Enamelled copper coils at 230 V a phase lie in the 24 slots of a motor's stator and need insulation from the sheet steel, one piece to a slot, so 480,000 a year. The core is 60 mm long; each slot runs from 30.2 to 41 mm radius between parallel teeth, is 4.3 mm wide at the inner end and 7.2 mm at the outer, has 1.2 mm corners there, and opens inwards through a 2.2 mm mouth, which a separate closing strip covers, lapping the insulation by 3 mm. Copper space is short, the steel edges at both ends are sharp, and the winding may reach 130 °C.

Film takes the least room from the copper. Polyester at 0.2 mm is tough enough for coils to be drawn over it, and is good for about 130 °C, which is the limit given.

The piece is a U that follows the slot's two sides and its outer end, with the corners rounded to match so that it lies flat on the steel. It stays open towards the mouth, since the coils enter there. Its legs run the full depth, to 30.2 mm radius, so the closing strip has its 3 mm to lap.

It is 64 mm long, 2 mm more than the core at each end. These cuffs keep the wires off the sharp edges of the end sheets and lengthen the path from copper to steel.

At 480,000 a year the blanks are cut on a steel-rule die and creased hot, so they hold their shape while they are pushed in.

The part in OpenSCAD (millimetres):

```openscad
// Slot liner.

$fn = 96;

CORE_L = 60;
SLOTS = 24;
SLOT_IN = 30.2;
SLOT_OUT = 41;
SLOT_R = 1.2;
TOOTH_W = 3.6;
LINER_T = 0.2;
CUFF = 2;
EPS = 0.01;

lean = 180 / SLOTS;

// Half the slot's width at x = r, with its sides moved in by inset.
function half(r, inset) = r * tan(lean) - (TOOTH_W / 2 + inset) / cos(lean);

// A stator slot between parallel-sided teeth, on +X.
module slot(inset = 0, start = SLOT_IN) {
    corner_x = SLOT_OUT - SLOT_R;
    corner_y = half(corner_x, SLOT_R);
    mouth = half(start, inset);

    hull() {
        polygon([
            [start, -mouth],
            [corner_x, -corner_y],
            [corner_x, corner_y],
            [start, mouth]
        ]);
        for (side = [-1, 1])
            translate([corner_x, side * corner_y])
                circle(r = SLOT_R - inset);
    }
}

module liner() {
    translate([0, 0, -CUFF])
        linear_extrude(height = CORE_L + 2 * CUFF)
            difference() {
                slot();
                slot(LINER_T, SLOT_IN - EPS);
            }
}

liner();
```
